- Function: spread the force of eight M4 cap screws over the boss of a strain wave gear's flexible cup, inside the cup.
- Datum: the boss's inner face and its axis. The boss is 40 mm across with a 20.4 mm bore; its eight holes lie evenly on a 30 mm circle.
- Screw heads are 7 mm across and 4 mm high.
- Outside the boss, the cup's thin diaphragm flexes on every motor turn, 2.5 mm behind the datum. Nothing may touch it.
- A cable tube, 20 mm across, runs through the boss's bore and on through the cup. It turns with the boss and is in place first, so the new part must pass over it.
- The nearest other part inside the cup is 10.5 mm from the datum; the new part and the heads must stay clear of it.
- The joint passes 204 N m at peak by friction on the boss's other face, with a coefficient of 0.55.
- Surroundings: gear grease.
- Quantity: 1,600 a year.

Friction has to carry the peak torque, so each screw must keep at least 204 / (0.015 × 0.55 × 8) = 3.1 kN. Under a 7 mm head with a 4.2 mm hole, that is 126 MPa, which stainless 304 bears.

One ring under all eight heads spreads the force better than single washers, and no loose piece can fall into the gear. It is laser cut from 2 mm sheet, with no forming. With the heads it takes 6 mm of the 10.5 mm available.

The outside is 40 mm, the same as the boss, so the ring doesn't reach over the flexing diaphragm. The bore matches the boss at 20.4 mm, which clears the cable tube by 0.2 mm all round. Eight 4.2 mm holes on the 30 mm circle leave 2.7 mm of metal toward the bore and 2.9 mm toward the rim.

CAD program (CadQuery, mm):

```python
"""Flexspline washer 25."""

import cadquery as cq

# Screws are (circle, count, thread).
boss = (40, 5.3)  # of the flexspline: diameter, thickness
boss_screws = (30, 8, 4)
tube_d = 20
washer_t = boss_screws[2] / 2


def make_flexspline_washer():
    circle, count, thread = boss_screws
    return (
        cq.Workplane("XY")
        .circle(boss[0] / 2)
        .circle((tube_d + 0.4) / 2)
        .polarArray(circle / 2, 0, 360, count)
        .circle((thread + 0.2) / 2)
        .extrude(washer_t)
    )


result = make_flexspline_washer()
```
